Two of these connect a pulsation damper's base to the chemical line, one on each side, so 800 are needed a year. Measured from the flat port face of the base, which is weldable PTFE, the hole is tapped M24x1.5 for 13.5 mm and runs on at 22.5 mm diameter to a flat floor 16 mm deep, where a 16 mm flow bore begins; outward, a plain PFA tube of 19 mm outside and 16 mm inside diameter starts 7 mm from the face, and the part may reach 67 mm out. Hot acids, ammonia and peroxide pass through at 5 to 180 °C and, when cold, up to 7 bar, must not leak or touch metal, and push the part outward with about 0.3 kN, while the tube can also pull sideways.

PFA withstands these chemicals and, as it melts, can be welded both to the base and to the tube. The boss is turned from bar, since 800 a year don't pay for a mould.

The thread and the weld share the work. Ten millimetres of M24 thread hold the thrust, 0.7 MPa x 452 mm² = 0.3 kN, and the weld seals and locks. A spout 20 mm across ends 16.5 mm from the shoulder, while the hole is 16 mm deep. The spout therefore lands on the floor first and the shoulder stays 0.5 mm off the face. If the shoulder touched first, a gap would be left in the flow path for liquid to sit in. The flow bore is 16 mm, level with tube and base.

The tube's socket is 24 mm deep and 18.9 mm wide, 0.1 mm tight for the weld. Outside, the boss tapers from 28 mm at the base to 22 mm at its mouth, because bending from a side pull on the tube grows toward the base.

CAD program (build123d, mm):

```python
"""Port boss. The thread carries the load and presses the spout tight on its socket's floor; the weld locks and seals it.

z = 0 is the shoulder, which stands 0.5 mm outside the base's port face; z points outward, toward the tube.
"""

from build123d import *

CORNER = 1
TUBE_D = 19
TUBE_BORE = 16
BOSS_D = 28
BOSS_TIP = 22
BOSS_L = 30.5
PLUG_D = 24
PLUG_L = 12.5
PLUG_RELIEF = (22, 2.5)
SPOUT_D = 20
PLUG_DEPTH = 16
WELD_GAP = 0.5
SOCKET_L = 24
TIGHT = 0.1
SPOUT_L = PLUG_DEPTH + WELD_GAP
UP, DOWN = (Align.CENTER, Align.CENTER, Align.MIN), (Align.CENTER, Align.CENTER, Align.MAX)


def rims(part, d):
    """The round edges of one diameter, lowest first."""
    return part.edges().filter_by(GeomType.CIRCLE).filter_by(lambda e: abs(2 * e.radius - d) < 0.001).sort_by(Axis.Z)


with BuildPart() as boss:
    Cone(BOSS_D / 2, BOSS_TIP / 2, BOSS_L, align=UP)
    Cylinder(PLUG_RELIEF[0] / 2, PLUG_RELIEF[1], align=DOWN)
    with Locations((0, 0, -PLUG_L)):
        Cylinder(PLUG_D / 2, PLUG_L - PLUG_RELIEF[1], align=UP)  # M24 x 1.5
    chamfer(rims(boss, PLUG_D)[0], CORNER)
    Cylinder(SPOUT_D / 2, SPOUT_L, align=DOWN)
    with Locations((0, 0, BOSS_L)):
        CounterBoreHole(TUBE_BORE / 2, (TUBE_D - TIGHT) / 2, SOCKET_L)

result = boss.part
```
